We need 20,000 end shields a year to close the back of a 100 mm square servo motor to IP65, measured from the shaft's axis and the housing's rear face, z rearward. In front are a 93 mm housing bore 6 deep, M5 threads at x 45, y 28 and each quarter turn, a 3 mm dowel standing 3 out at x 44.5, y -27, a sliding 40 x 12 bearing from z -6.5 carrying 220 N across, with 39 mm spring washers 2 high behind it pushing 170 N, and wiring outside a 51 circle that ends at z -6.6, with three leads up to z -5 within radius 40. At z 12 a cover with a 70 mm bore, a 92 mm foot and a tower 39 mm wide that reaches up to y 51 takes M3 screws on an 85 circle at 30, 150 and 270 degrees and a 3 mm dowel at y 46, two M3 screws at x 27 and -27 hold an encoder's spring, a 14 mm shaft passes through, and 13 mm screw heads must pass the corners on a 115 circle.

Two sealed joints, a bearing seat and a screw pattern on each side call for a casting with machined fits: A380, die-cast, then turned on both sides.

The bearing's bore runs on to a floor at z 7.5, which leaves exactly the washers' 2 mm. The 4.5 mm behind that floor takes their 170 N. Six 3 mm ribs join the hub to the rim, and round bosses in the pockets between them give the M3 threads metal.

Spigots 5 mm long, with 0.04 mm of play, enter the housing and the cover. Each is grooved to squeeze a 1.5 mm O-ring cord to 1.2 mm.

The M5 screws sit on ears sunk to 4 mm, so their heads and lock washers end at z 10.6, under the cover's face. The corners are cut back for the passing screw heads. The hub stays inside the wiring's 51 mm circle.

The part in build123d (millimetres):

```python
"""Rear shield."""

from math import cos, radians, sin
from build123d import *

FRAME = 100
HALF = FRAME / 2
RECESS, RECESS_BEVEL, LOBE_R = 33, 5, 4
DRAFT, CORE_DRAFT, LEAD_IN = 1, 2, 0.5
BODY_SCREW = (28, 45)
FREE_LOBE = (27, 44.5)  # dowel and cored holes in the lobes without a screw
PITCH = {2: 0.4, 3: 0.5, 4: 0.7, 5: 0.8, 6: 1}
CLEARANCE = {2: 2.2, 3: 3.4, 5: 5.5}
M3_DEPTHS = (7.8, 6.8)
DOWEL_D, DOWEL_L, DOWEL_PROUD, DOWEL_HOLE, DOWEL_PRESS = 3, 8, 3, 3.1, 0.02
SPIGOT_L, SPIGOT_PLAY = 5, 0.04
GLAND_W = 2
GLAND_DEPTH = 1.2
GLAND_FROM = 1.2
RIB_T = 3
SHIELD_AT = 142.5
REAR_BORE = 93
SHIELD_T, COVER_AT = 9, 154.5
BOSS_TOP = COVER_AT - SHIELD_AT
BOSS_D, PAD_W, PAD_HEIGHT = 95, 42, 49.5
EAR_T, EAR_R = 4, 5
REAR_BEARING, REAR_BEARING_AT = (17, 40, 12, 24.4), 136  # 6203
WAVE_WASHER = (33, 39, 0.5)
WAVE_FITTED = 1.5
REAR_HUB_D, REAR_POCKET_D, REAR_RIBS, SHAFT_HOLE = 49, 86.5, 6, 28
REAR_HUB_Z = REAR_BEARING_AT - SHIELD_AT
REAR_FLOOR_Z = REAR_HUB_Z + REAR_BEARING[2] + WAVE_FITTED + WAVE_WASHER[2]
COVER_BORE, RIM_BORE, PAD_POCKETS = 70, 64, [(x, 46) for x in (-16.5, 16.5)]
COVER_PCD = 85
COVER_DOWEL = (0, 46)
LEAF_SCREW_X = 27


def polar(radius, angle, across=0):
    """The point at that radius and angle, shifted sideways by across."""
    c, s = cos(radians(angle)), sin(radians(angle))
    return (radius * c - across * s, radius * s + across * c)


def circle_of(radius, count, start=0):
    return [polar(radius, start + k * 360 / count) for k in range(count)]


UPRIGHT = (Align.CENTER, Align.CENTER, Align.MIN)
QUARTERS = (0, 90, 180, 270)
BODY_SCREWS = [polar(BODY_SCREW[1], a, BODY_SCREW[0]) for a in QUARTERS]
BODY_DOWEL, *FREE_LOBES = [polar(FREE_LOBE[1], a, -FREE_LOBE[0]) for a in QUARTERS]
COVER_SCREWS = circle_of(COVER_PCD / 2, 3, 30)
WING_SCREWS = circle_of(LEAF_SCREW_X, 2)


def half_section(*points):
    """An outline of (radius, z) points, to be revolved about z."""
    with BuildSketch(Plane.XZ) as sketch:
        Polygon(*points, align=None)
    return sketch.sketch


def frame_outline(recess=RECESS, lobe_r=LOBE_R):
    """The square of the frame, its corners recessed for the mounting bolts."""
    corner = [(HALF, recess), (recess + RECESS_BEVEL, recess), (recess, recess + RECESS_BEVEL), (recess, HALF)]
    with BuildSketch() as sketch:
        Polygon(*[polar(x, a, y) for a in QUARTERS for x, y in corner], align=None)
        fillet([v for v in sketch.vertices() if max(abs(v.X), abs(v.Y)) < HALF - 1], 2)
        fillet([v for v in sketch.vertices() if max(abs(v.X), abs(v.Y)) > HALF - 1], lobe_r)
    return sketch.sketch


def rib_pockets(hub_d, rim_d, ribs, bosses=()):
    """The cored pockets between the radial ribs of a shield."""
    with BuildSketch() as sketch:
        Circle(rim_d / 2)
        Circle(hub_d / 2, mode=Mode.SUBTRACT)
        for k in range(ribs // 2):
            Rectangle(FRAME, RIB_T, rotation=k * 360 / ribs, mode=Mode.SUBTRACT)
        if bosses:
            with Locations(*bosses):
                Circle(3.2, mode=Mode.SUBTRACT)
        fillet(sketch.vertices(), 2)
    return sketch.sketch


def blind_hole(d, depth, mouth_d=0, mouth_depth=0):
    """A drilled hole along -z with its 118 degree point; a tap or reamer may widen its mouth."""
    wall = [(mouth_d / 2, 0), (mouth_d / 2, -mouth_depth), (d / 2, -mouth_depth)] if mouth_d else [(d / 2, 0)]
    with BuildPart() as hole:
        revolve(half_section((0, 0), *wall, (d / 2, -depth), (0, -depth - 0.3 * d)))
    return hole.part


def tapped_hole(d, drill_depth, tap_depth):
    return blind_hole(d - PITCH[d], drill_depth, d, tap_depth)


def dowel_seat():
    return blind_hole(DOWEL_D - 0.2, DOWEL_L - DOWEL_PROUD + 1, DOWEL_D - DOWEL_PRESS, DOWEL_L - DOWEL_PROUD)


def cored(outline, depth, draft=CORE_DRAFT, floor_r=0):
    """The room that a die's core leaves, reaching along -z."""
    with BuildPart() as core:
        extrude(outline, -depth, taper=draft)
        if floor_r:
            fillet(core.edges().group_by(Axis.Z)[0], floor_r)
    return core.part


def facing_front(z, points):
    """Places on a face that looks toward the shaft end."""
    return [Location((x, y, z), (180, 0, 0)) for x, y in points]


def facing_rear(z, points):
    return [Location((x, y, z)) for x, y in points]


def spigot_wall(bore, root, way):
    """The outside of a spigot that enters bore, with its O-ring groove, from its root to its tip."""
    r, floor = (bore - SPIGOT_PLAY) / 2, bore / 2 - GLAND_DEPTH
    wall = [(r, 0), (r, GLAND_FROM), (floor, GLAND_FROM), (floor, GLAND_FROM + GLAND_W), (r, GLAND_FROM + GLAND_W),
            (r, SPIGOT_L - LEAD_IN), (r - LEAD_IN, SPIGOT_L)]
    return [(x, root + way * z) for x, z in wall]


SHIELD_BORE = [(REAR_BEARING[1] / 2 + LEAD_IN, REAR_HUB_Z), (REAR_BEARING[1] / 2, REAR_HUB_Z + LEAD_IN), (REAR_BEARING[1] / 2, REAR_FLOOR_Z),
               (SHAFT_HOLE / 2, REAR_FLOOR_Z), (SHAFT_HOLE / 2, BOSS_TOP)]


def rear_shield_casting():
    with BuildPart() as shield:
        extrude(frame_outline(), SHIELD_T, taper=DRAFT)
        # Sunk ears for the body screws
        with BuildSketch(Plane.XY.offset(EAR_T)):
            for angle in QUARTERS:
                with Locations(Rot(0, 0, angle) * Pos(BODY_SCREW[1] + EAR_R, BODY_SCREW[0] + EAR_R)):
                    RectangleRounded(4 * EAR_R, 4 * EAR_R, EAR_R)
        extrude(amount=BOSS_TOP, taper=-CORE_DRAFT, mode=Mode.SUBTRACT)
        # Boss that carries the cover's foot and tower
        with BuildSketch(Plane.XY.offset(SHIELD_T)):
            Circle(BOSS_D / 2)
            Rectangle(PAD_W, PAD_HEIGHT, align=(Align.CENTER, Align.MIN))
        extrude(amount=BOSS_TOP - SHIELD_T, taper=CORE_DRAFT)
        # Spigots for housing and cover, and the bearing hub
        revolve(half_section(*spigot_wall(REAR_BORE, 0, -1), (REAR_POCKET_D / 2 + 0.4, -SPIGOT_L), (REAR_POCKET_D / 2 + 0.1, 0)))
        revolve(half_section(*spigot_wall(COVER_BORE, BOSS_TOP, 1), (RIM_BORE / 2, BOSS_TOP + SPIGOT_L), (RIM_BORE / 2, BOSS_TOP)))
        revolve(half_section((0, 0), (REAR_HUB_D / 2 - 0.3, 0), (REAR_HUB_D / 2 - 0.6, REAR_HUB_Z), (0, REAR_HUB_Z)))
        # Pockets between the ribs
        bosses = COVER_SCREWS + circle_of(LEAF_SCREW_X - 0.5, 2)
        add(Rot(0, 180, 0) * cored(rib_pockets(REAR_HUB_D, REAR_POCKET_D, REAR_RIBS, bosses), REAR_FLOOR_Z + 1, floor_r=1), mode=Mode.SUBTRACT)
        with Locations(*FREE_LOBES):
            Cone(2.5, 2.1, 6, align=UPRIGHT, mode=Mode.SUBTRACT)
        with Locations(*facing_rear(BOSS_TOP, PAD_POCKETS)):
            Cone(1.6, 2, 6, align=(Align.CENTER, Align.CENTER, Align.MAX), mode=Mode.SUBTRACT)
    return shield.part


with BuildPart() as shield:
    add(rear_shield_casting())
    revolve(half_section((0, REAR_HUB_Z), *SHIELD_BORE, (0, BOSS_TOP)), mode=Mode.SUBTRACT)
    with Locations(*BODY_SCREWS):
        Hole(CLEARANCE[5] / 2)
    with Locations(*facing_rear(BOSS_TOP, COVER_SCREWS + WING_SCREWS)):
        add(tapped_hole(3, *M3_DEPTHS), mode=Mode.SUBTRACT)
    with Locations(*facing_front(0, [BODY_DOWEL])):
        add(blind_hole(DOWEL_HOLE, DOWEL_PROUD + 1), mode=Mode.SUBTRACT)
    with Locations(*facing_rear(BOSS_TOP, [COVER_DOWEL])):
        add(dowel_seat(), mode=Mode.SUBTRACT)

result = shield.part
```
